Plastic pellets slide into an injection barrel through a chute that leans 38° forward from the vertical, and this fixed lower tube of the chute also holds the removable hopper tube. Measured along its axis from the top of a horizontal foot plate, the hopper tube, 45 mm across, reaches down to 40 mm and is locked by an M8 thumb screw from the right at 85 mm, whose thread lies in a 30 mm long collar round the socket, centred on the screw. The plate has a 32 mm hole centred 4 mm behind the axis and ends 38 mm in front of it, and an upright sleeve of 32 mm stands 49 mm behind; the socket carries the hopper's weight, must not soil the pellets, and is needed 300 times a year.

A plain tube does this job: 50 mm outside with a 2 mm wall. Its 46 mm bore leaves 0.5 mm all round the hopper tube, which slides in by hand and is held over 60 mm of length.

The lower end is sawn at 38°, so it stands flat on the plate for welding. The cut opens the bore to 46 / cos 38° = 58 mm, enough to take in the whole 32 mm hole. Outside, the cut is 63 mm long, which leaves about 1.5 mm to the sleeve behind and 6 mm of plate for the weld in front. A bead behind would foul the sleeve, so the weld leaves out the middle 16 mm at the back; beyond that the gap is over 4.5 mm.

The tube ends at 100 mm, level with the collar's top. A single 9 mm hole at 85 mm passes the thumb screw.

Stainless steel 304 welds well and sheds no rust or paint into the pellets. Sawing and drilling stock tube needs no tooling.

CAD program (FreeCAD, mm):

```python
"""Chute socket, drawn upright: Z runs up its leaning axis from the top of the foot plate, and -Y is the front."""

import FreeCAD as App
import Part
from FreeCAD import Vector

ORIGIN = Vector(0, 0, 0)
RIGHT = Vector(1, 0, 0)
CLEAR = {4: 4.5, 5: 5.5, 6: 6.6, 8: 9, 10: 11, 12: 13.5, 16: 17.5, 20: 22}  # ISO 273

FEED_TILT = 38
CHUTE_D = 45
CHUTE_SOCKET_D = 50
CHUTE_SOCKET_L = 100
CHUTE_COLLAR_L = 30


def mitred_tube(d, wall, low, high):
    base = Vector(0, 0, low)
    outer = Part.makeCylinder(d / 2, high - low, base)
    inner = Part.makeCylinder(d / 2 - wall, high - low, base)
    # Everything below the mitre plane
    size = 2 * (high - low)
    below = Part.makeBox(size, size, size, Vector(-size / 2, -size / 2, -size))
    below.rotate(ORIGIN, RIGHT, -FEED_TILT)
    return outer.cut(inner).cut(below)


socket = mitred_tube(CHUTE_SOCKET_D, 2, -CHUTE_D, CHUTE_SOCKET_L)
hole = Part.makeCylinder(
    CLEAR[8] / 2, CHUTE_D, Vector(0, 0, CHUTE_SOCKET_L - CHUTE_COLLAR_L / 2), RIGHT
)
socket = socket.cut(hole)

result = socket
Part.show(result)
```
